A hookstick that needs a 20 mm eye works the switch of an overhead busway unit from the floor, with 120 N at most, though the handle must survive 200 N; turning the pivot takes an estimated 24.4 N m. The pivot's end face is the datum: on the handle's centreline it has M6 bolts 9 mm each side of the axis, and square to that line 6 mm dowels 10 mm each side; a stop pin with a 10 mm shank sits 38 mm out toward the eye and ends the swing at 80 degrees. At OFF an 8 mm padlock shackle must tie the handle to a fixed bracket whose near face is 152.5 mm from the axis, 15 degrees clockwise off the centreline seen from outside, its 10 mm hole pointing at the pivot 20 mm outward of the datum; the swing has 350 mm of room, it is dry indoors, and 1,000 are needed a year.

The eye sits 287 mm from the pivot: 24.4 N m / 0.287 m = 85 N, against 120 allowed, and the tip at 308 mm stays inside the 350 mm of room.

The handle is laser-cut from 4 mm S355, folded once and zinc plated. It is 42 mm wide. At 200 N the pivot sees 57 N m, about 61 MPa in bending across the two dowel holes. The dowels stand 20 mm apart and take 2.9 kN each, or 2,900 / (6 x 4) = 120 MPa of pressure on the plate. Their holes are drilled to 6.05 mm so that both share the load; the bolt holes are 6.4 mm and only clamp.

The eye is 24 mm, 4 more than the hookstick needs, with 9 mm of steel round it.

A 24 mm wide ear is folded outward beside the arm, its face 150 mm from the axis and 2.5 mm from the bracket. Its 10 mm hole also points at the pivot, so forcing the handle loads the shackle in shear.

The part in OpenSCAD (millimetres):

```openscad
// Handle. Its outer face is z = 0 and outward is -z; the pivot's end face, the brief's datum, lies at z = HEAVY.

$fn = 96;

HEAVY = 4;
HANDLE_L = 287;
HANDLE_W = 42;
EYE_D = 24;
PIVOT_BOLTS = [[-9, 0], [9, 0]];
DOWEL_HOLE = 6.05;
PIVOT_DOWELS = [[0, -10], [0, 10]];
STOP_R = 38;
STOP_SHANK = 10;
PADLOCK_R = 150;
PADLOCK_ANGLE = 15;
PADLOCK_OUT = 16;
PADLOCK_D = 10;
EAR_W = 24;
EAR_TIP = 11;

eps = 0.01;


module rect(x0, y0, x1, y1) {
    translate([x0, y0]) square([x1 - x0, y1 - y0]);
}

module discs(d, points) {
    for (p = points) translate(p) circle(d = d);
}

function arc(c, r, from, to, n = 24) =
    [for (i = [0:n]) let (a = from + (to - from) * i / n) c + r * [cos(a), sin(a)]];

// Section of a strip that runs out to reach and folds down, bent at an inside radius of t.
module strip(t, reach, bottom) {
    bend = [reach - 2 * t, -t];
    polygon(concat(
        [[reach - 3 * t, 0], [reach - 3 * t, t]],
        arc(bend, 2 * t, 90, 0),
        [[reach, bottom], [reach - t, bottom]],
        arc(bend, t, 0, 90)
    ));
}

// A flange on a plate that lies on z = 0. Its outside stands at reach toward the angle way; a negative height folds it down.
module flange(t, way, reach, span, height) {
    rotate([0, 0, way])
        translate([0, span[1], 0])
            rotate([90, 0, 0])
                linear_extrude(span[1] - span[0])
                    strip(t, reach, height + t);
}

module plate() {
    linear_extrude(HEAVY)
        difference() {
            union() {
                hull() discs(HANDLE_W, [[0, 0], [HANDLE_L, 0]]);
                rotate(PADLOCK_ANGLE)
                    translate([PADLOCK_R - 2 * HEAVY, 0])
                        rect(-EAR_W, -EAR_W, 0, EAR_W / 2);  // root of the padlock ear
            }
            discs(EYE_D, [[HANDLE_L, 0]]);
            discs(6.4, PIVOT_BOLTS);
            discs(DOWEL_HOLE, PIVOT_DOWELS);
            discs(STOP_SHANK + 0.1, [[STOP_R, 0]]);
        }
}

difference() {
    union() {
        plate();
        flange(HEAVY, PADLOCK_ANGLE, PADLOCK_R, [-EAR_W / 2, EAR_W / 2], -HEAVY - PADLOCK_OUT - EAR_TIP);
    }
    rotate([0, 0, PADLOCK_ANGLE])
        translate([PADLOCK_R, 0, -PADLOCK_OUT])
            rotate([0, 90, 0])
                cylinder(d = PADLOCK_D, h = 2 * HEAVY + 2 * eps, center = true);
}
```
